Two flat plates, back to back, form a gripper's palm; this is the front one. Origin on the arm's lifting axis, x along the arm; mm. It fills the layer from z = 0 to 3.

- Root: held in a block from x = 55 to 65, in a tapered recess 20.6 wide at 55 and 30.2 at 65. M3 screws at (60.5, ±6).
- 3 mm pivot pins: cranks at (96, ±13.5), guide links at (117, ±5.5).
- A motor mount's round spigot, 16.8 across, at (76.3, −7.5).
- Each crank has a 3.6 peg that reaches 2.35 into this layer, 7.5 behind its pivot when the crank points forward. The peg moves inward as the jaws open. Cranks work from 2° to 62.5° outward, need freedom to −3°, and must stop at 62.5°.

A held arm puts 5.6 N on the jaws at x = 178, square to the plate; the back plate takes half. Indoors; 200 yearly.

Everything here is a hole or an edge in one layer, so the palm is laser-cut from 3 mm acrylic. The pivot holes are cut small and reamed to 3 mm, as play there would show at the jaws.

The root widens with its recess up to 40.6 mm. The nose narrows to 14.6 mm and keeps 2.5 mm of material round the guide pins.

A window takes out the middle, but the frame stays closed, and an 8 mm bar joins the crank pivots. The weakest section runs through the 17 mm spigot seat, where 15 mm of width remains. Half of 5.6 x 102 N mm on 15 x 3² / 6 = 22.5 mm³ gives 13 MPa; acrylic breaks at about 70. The window's corners are rounded by 1 mm against cracks.

Curved slots, 4.1 mm wide, let the pegs run. Their inner ends stop the cranks at 62.5°, and their other ends allow the play past shut.

The model, in CadQuery:

```python
"""Front palm. Each crank's peg runs in a curved slot, whose inner end stops the jaws when they are wide open."""

from math import cos, degrees, radians, sin
import cadquery as cq

SHEET = 3                                   # extruded acrylic, bought to +-5% on its thickness
M3_FREE = 3.4
FORK_L = 52
BLOCK_FLOOR = 3
TANG_X = FORK_L + BLOCK_FLOOR
TANG_HALF, TANG_SCREWS = 10.2, [(TANG_X + 5.5, side * 6) for side in (-1, 1)]
PALM_HALF, PALM_NOSE_HALF, PALM_HIP, PALM_SHOULDER, PALM_END = 20.3, 7.3, 76, 106.5, 121
PALM_WINDOW, PALM_WINDOW_X, PIVOT_BOSS_R, SEAT_D, SEAT_RING = (42.5, 26), 89.3, 6, 17, 2.5
PALM_BAR, PALM_FILLET = 8, 1                # the front palm's bar between the cranks' pivots
MODULE = 1.125
CRANK_TEETH = 24
PINION_TEETH = 12
PINION_SHIFT = 0.3
PINION_BEARING = 163
CRANK_X, CRANK_Y, GUIDE_X, GUIDE_Y = 96, MODULE * CRANK_TEETH / 2, 117, 5.5
GRIP_SHUT, GRIP_OPEN = 2, 62.5              # the cranks' angles from parallel where the jaws meet and at the stop
GRIP_SQUEEZE = 5                            # they can turn this far past shut, to take up the pivots' play
PEG_AT = 7.5
PEG_D = 3.6
PEG_PLAY = 0.5
PIN_HOLE = 3                                # reamed H7 in every piece that a pin passes
PINION_REACH = MODULE * ((CRANK_TEETH + PINION_TEETH) / 2 + PINION_SHIFT)
PINION_AT = (CRANK_X + PINION_REACH * cos(radians(PINION_BEARING)), -CRANK_Y + PINION_REACH * sin(radians(PINION_BEARING)))
PALM_PIVOTS = [(x, side * y) for x, y in ((CRANK_X, CRANK_Y), (GUIDE_X, GUIDE_Y)) for side in (1, -1)]


def polar(r, angle):
    return (r * cos(radians(angle)), r * sin(radians(angle)))


def palm_outline():
    """The hip's slanted edges run on into the block as the tang."""
    half = [(TANG_X, TANG_HALF), (PALM_HIP, PALM_HALF), (PALM_SHOULDER, PALM_HALF), (PALM_END, PALM_NOSE_HALF)]
    return cq.Workplane("XY").polyline([(x, -y) for x, y in half] + half[::-1]).close().extrude(SHEET)


def palm_window():
    return (
        cq.Workplane("XY")
        .moveTo(PALM_WINDOW_X, 0).slot2D(*PALM_WINDOW).extrude(SHEET)
        .pushPoints(PALM_PIVOTS[:2]).circle(PIVOT_BOSS_R).cutBlind(SHEET)
        .pushPoints([PINION_AT]).circle(SEAT_D / 2 + SEAT_RING).cutBlind(SHEET)
        .moveTo(PINION_AT[0], -PALM_HALF)
        .rect(CRANK_X - PINION_AT[0], PALM_HALF, centered=False).cutBlind(SHEET)  # solid behind the driven crank
    )


def peg_slot(side, first, last):
    """The path of a crank's peg, with round ends."""
    r = (PEG_D + PEG_PLAY) / 2
    middle = (first + last) / 2

    def at(radius, angle, beyond=0):
        x, y = polar(radius, side * angle)
        dx, dy = polar(beyond, side * (angle + 90))
        return (CRANK_X - x - dx, side * CRANK_Y - y - dy)

    return (
        cq.Workplane("XY")
        .moveTo(*at(PEG_AT + r, first))
        .threePointArc(at(PEG_AT + r, middle), at(PEG_AT + r, last))
        .threePointArc(at(PEG_AT, last, r), at(PEG_AT - r, last))
        .threePointArc(at(PEG_AT - r, middle), at(PEG_AT - r, first))
        .threePointArc(at(PEG_AT, first, -r), at(PEG_AT + r, first))
        .close()
        .extrude(SHEET)
    )


def palm_plate(window):
    """A palm with the given window, whose corners are rounded against cracks."""
    plate = (
        palm_outline()
        .pushPoints([PINION_AT]).circle(SEAT_D / 2).cutBlind(SHEET)
        .pushPoints(PALM_PIVOTS).circle(PIN_HOLE / 2).cutBlind(SHEET)
        .pushPoints(TANG_SCREWS).circle(M3_FREE / 2).cutBlind(SHEET)
    )
    for opening in window.faces(">Z").vals():
        for inner in opening.outerWire().offset2D(-PALM_FILLET):
            for rounded in inner.offset2D(PALM_FILLET):
                plate = plate.cut(cq.Workplane(obj=cq.Solid.extrudeLinear(rounded, [], cq.Vector(0, 0, -SHEET))))
    return plate


first, last = GRIP_SHUT - GRIP_SQUEEZE, GRIP_OPEN - degrees(PEG_PLAY / 2 / PEG_AT)
window = palm_window().moveTo(CRANK_X, 0).rect(PALM_BAR, 2 * CRANK_Y).cutBlind(SHEET)
for side in (1, -1):
    window = window.union(peg_slot(side, first, last))

result = palm_plate(window)
```
